When a breaker's contact arm opens under a fault of up to 50 kA, the arc has to leave the arm and climb into a stack of quenching plates. This part is the rail for its lower foot.

Positions in mm from the rear end of the terminal's prongs, on their top face, in the middle.

- It stands on two live copper prongs, 3.75 to 5.9 either side of the middle. They are free for 5.4 forward.
- Between them a thermal strip, 4.4 wide, rises forward at 22°. Its top is 3.3 above at 4.1 forward. It moves and mustn't be touched.
- The open arm's end stops 3.4 forward, 12.8 above.
- The opposite horn comes nearest at 2.6 forward, 24 above.
- The rearmost plate's rear face is 7.9 behind, from 33.5 to 49 above. A case wall stands 10.4 behind.
- From the arm upward, the case leaves 8.2 of width.

Yearly need: 400,000.

The rail starts where the arm stops and ends behind the plates. Because it stands on the terminal's prongs, an arc that has moved on to it no longer sends its current through the arm and the thermal strip.

**Material.** Steel melts at about 1500 °C, copper at 1085, so steel stands the arc's foot better. The rail is stamped from 0.91 mm strip, bent with radii of one thickness, and copper plated.

**Foot.** It is 11.8 mm wide and forked, with a 7.5 mm gap. Each half has about 2.4 mm of flat to weld on its prong. The gap leaves 1.55 mm on each side of the thermal strip and about 2 mm above it.

**Run.** The rail passes about 1.2 mm from the open arm's end, a short jump for the arc. From there it slopes back and up. The gap to the opposite horn is 7.6 mm at its narrowest and grows toward the plates, where the rail stands upright, 1.5 mm behind the last one. Here it is 8 mm wide, to fit the case.

The model, in FreeCAD:

```python
"""Arc runner. Its forked foot straddles the thermal strip, and stands on the terminal's two prongs.

x runs forward, y up and z across. The prongs' rear end, on their top face and in the middle, is at (12.9, 18.96, 0).
"""

import FreeCAD as App
import Part
from FreeCAD import Vector
from math import atan2, cos, degrees, hypot, radians, sin, tan


def polar(r, angle, centre=(0, 0)):
    return centre[0] + r * cos(radians(angle)), centre[1] + r * sin(radians(angle))


def heading(a, b):
    return degrees(atan2(b[1] - a[1], b[0] - a[0]))


TONGUE_T = 1.52
TONGUE_HALF = 5.9
SUPPORT_V = 18.2
FORK_END = 12.9
FORK_HALF = 3.75
STEEL_T, RUNNER_HALF, RUNNER_U, CROTCH, FOOT_L = 0.91, 4, 3.05, 4.8, 8
RUNNER_V = SUPPORT_V + (TONGUE_T + STEEL_T) / 2
RUNNER_LINE = [(FORK_END, RUNNER_V), (17, RUNNER_V), (14.8, 31), (RUNNER_U, 45), (RUNNER_U, 64.5)]


def turn_at(a, b, c):
    return (heading(b, c) - heading(a, b) + 180) % 360 - 180


def outline(*corners):
    """A face through corners (x, y, radius)."""
    marks = []
    for a, b, c in zip(corners[-1:] + corners[:-1], corners, corners[1:] + corners[:1]):
        r, turn = b[2], turn_at(a, b, c)
        back, inward = r * tan(radians(abs(turn) / 2)), heading(a, b) + turn / 2 + (90 if turn > 0 else -90)
        marks.append([Vector(*polar(back, heading(b, a), b)),
                      Vector(*polar(hypot(r, back) - r, inward, b)),
                      Vector(*polar(back, heading(b, c), b))])
    edges = []
    for m, n in zip(marks, marks[1:] + marks[:1]):
        if m[0].distanceToPoint(m[2]) > 1e-6:
            edges.append(Part.Arc(*m).toShape())
        if m[2].distanceToPoint(n[0]) > 1e-6:
            edges.append(Part.LineSegment(m[2], n[0]).toShape())
    return Part.Face(Part.Wire(edges))


def band(line, t, r):
    """The edge-on face of a strip t thick along a middle line, with inner bend radius r."""
    turns = [0] + [turn_at(*line[i - 1:i + 2]) for i in range(1, len(line) - 1)] + [0]
    ways = [heading(*line[:2])] + [heading(a, b) for a, b in zip(line, line[1:])]
    left, right = [], []
    for side, points in ((1, left), (-1, right)):
        for p, way, turn in zip(line, ways, turns):
            x, y = polar(t / 2 / cos(radians(turn / 2)), way + turn / 2 + 90 * side, p)
            points.append((x, y, r + t * (turn * side < 0) if turn else 0))
    return outline(*left, *right[::-1])


leg = App.Placement(Vector(*RUNNER_LINE[1]), App.Rotation(Vector(0, 0, 1), heading(*RUNNER_LINE[1:3])))

runner = band(RUNNER_LINE, STEEL_T, STEEL_T)
runner.translate(Vector(0, 0, -TONGUE_HALF))
runner = runner.extrude(Vector(0, 0, 2 * TONGUE_HALF))
for z in (RUNNER_HALF, -7):
    side_cut = Part.makeBox(60 - FOOT_L, 40, 7 - RUNNER_HALF, Vector(FOOT_L, -20, z))
    runner = runner.cut(side_cut.transformed(leg.toMatrix()))
fork_cut = Part.makeBox(CROTCH + 2, 8, 2 * FORK_HALF, Vector(-2, -2, -FORK_HALF))
runner = runner.cut(fork_cut.transformed(leg.toMatrix()))

result = runner
Part.show(result)
```
